What it does: pins the thin nylon lining of a prosthetic socket to the rigid nylon frame round it, at two places on the inner side of the shin.

What it meets, going inward from the frame's skin: a round recess, 11 mm wide and 3 deep; 4 mm of frame; a 0.5 mm gap; 1.5 mm of lining; then a hollow. It must stop within 8 mm of the recess's floor, since the wall that seals the limb lies behind. Holes of up to 8 mm may pass through both shells.

Load: in swing the frame and all below it pull away from the lining with about 50 N.

Other points: it stays in for the life of the socket, it is visible, and the other leg or clothing must not catch on it. Sweat reaches it. 600 a year.

Frame, gap and lining add up to 6 mm, so a peg 7 mm long passes them all and ends about 1 mm into the hollow, short of the 8 mm limit. At 7 mm in diameter, two pegs bear on the lining over 2 × 7 × 1.5 = 21 mm², and 50 N press it with only 2.4 MPa.

A head, 10.4 mm wide and 1.5 high, stops the peg on the recess's floor and covers the hole. It lies 1.5 mm under the skin, where nothing catches on it. Epoxy holds the peg in both shells, since it never has to come out.

It is turned from aluminium 6061-T6 bar and anodised, which gives it its colour and protects it from sweat. Chamfers of 0.5 mm lead the tip in and break the head's visible edge.

CAD program (FreeCAD, mm):

```python
"""Locating stud."""

import FreeCAD as App
import Part
from FreeCAD import Vector

LEAD_IN = 0.5
STUD_HEAD_D, STUD_HEAD_H = 10.4, 1.5
STUD_D = 7
STUD_L = 7


def stepped(*steps):
    """A round bar along z from (diameter, lower end, upper end) steps."""
    bars = [Part.makeCylinder(d / 2, high - low, Vector(0, 0, low)) for d, low, high in steps]
    return bars[0].multiFuse(bars[1:]).removeSplitter()


stud = stepped((STUD_D, -STUD_L, 0), (STUD_HEAD_D, 0, STUD_HEAD_H))
rims = sorted(
    [e for e in stud.Edges if isinstance(e.Curve, Part.Circle)],
    key=lambda e: e.CenterOfMass.z,
)
stud = stud.makeChamfer(LEAD_IN, [rims[0], rims[-1]])

result = stud
Part.show(result)
```
